In a robot's ankle, a motor's crank moves the foot through a push rod with a ball joint at each end. This part is the rod's middle piece.

- The ball centres are 145.4 mm apart when the foot is square.
- At each end a steel sleeve of Ø9 screws into this part. Its shoulder stands 49 mm from the ball's centre.
- The sleeve's stud is M6 and 12 mm long, with a plain relief in its first 2 mm.
- Length is adjusted at the ball joints, not here.
- Force: 1.7 kN push and pull in normal work, 2.7 kN at worst, reversing with every step.
- The rod is exposed at the front of the shin, indoors.
- 20 are needed a year.

The two sleeves and their ball joints take 98 mm of the 145.4, which leaves 47.4 mm for this piece.

Bright 7075 bar of Ø10 needs no turning on its outside. It is faced, chamfered and tapped at both ends, then anodised black. The rod stands 0.5 mm proud of the Ø9 sleeves all round, so their shoulders seat fully on its end faces.

The threads decide the strength. Round an M6 hole, the Ø10 bar keeps (10² − 6²) × π / 4 = 50 mm². At 2.7 kN that is 54 MPa, a modest stress for 7075 under a reversing load.

Each thread is 14 mm deep, so the 12 mm stud cannot bottom before its shoulder seats. The drilled holes go a little deeper, and about 12 mm of solid bar remains between them.

CAD program (CadQuery, mm):

```python
"""Short rod."""

import math
import cadquery as cq

SHIN = 295
THREAD_PITCH = {2.5: 0.45, 3: 0.5, 4: 0.7, 5: 0.8, 6: 1.0, 8: 1.25}
LEAD_IN = 0.4
SHIN_FRONT = -28
CRANK_Z = (-82.5, -150.5)
PIVOT_Y = -7  # the ankle's two axes cross here; BAR_X and BAR_Y count from this point
CRANK_R = 21
CRANK_T = 6.5
CRANK_BOSS = 10.5
BAR_Y = -28  # the foot's lever
BAR_X = 17
UPPER_BALL = (12.7, 9)  # diameter and width of a standard rod end's ball, which swivels 13 degrees
SLEEVE_FROM = 18
SLEEVE_L = 31
SLEEVE_STUD = 12
ROD_D = 10


def tapped_hole(d, depth):
    """A blind tapped hole's tool, from the origin up along z; d is the thread's size."""
    core = round(d - THREAD_PITCH[d] + 1e-6, 1)
    drilled = depth + 2 * THREAD_PITCH[d]
    return (
        cq.Workplane("XZ")
        .polyline([(0, 0), (d / 2, 0), (d / 2, depth), (core / 2, depth), (core / 2, drilled), (0, drilled + 0.3 * core)])
        .close()
        .revolve(360, (0, 0), (0, 1))
    )


CRANK_Y = SHIN_FRONT - 1
CRANK_TOP = CRANK_T + CRANK_BOSS


def crank_pin(k, angle):
    """The ball on the upper (0, inboard) or lower (1, outboard) crank, in the shin."""
    a = math.radians(angle)
    return cq.Vector((2 * k - 1) * CRANK_R * math.cos(a), CRANK_Y - CRANK_TOP - UPPER_BALL[1] / 2, CRANK_Z[k] + CRANK_R * math.sin(a))


def bar_ball(k):
    return cq.Vector((2 * k - 1) * BAR_X, BAR_Y, 0)


PIVOT = cq.Vector(0, PIVOT_Y, -SHIN)
ROD_CENTRES = [round((crank_pin(k, 0) - PIVOT - bar_ball(k)).Length, 1) for k in (0, 1)]
ROD_LENGTHS = [c - 2 * (SLEEVE_FROM + SLEEVE_L) for c in ROD_CENTRES]

k = 1
length = ROD_LENGTHS[k]

# sleeve threads
thread = tapped_hole(6, SLEEVE_STUD + 2)

rod = (
    cq.Workplane("XY")
    .circle(ROD_D / 2)
    .extrude(length)
    .faces("<Z or >Z")
    .edges()
    .chamfer(LEAD_IN)
    .cut(thread)
    .cut(thread.mirror("XY").translate((0, 0, length)))
)

result = rod
```
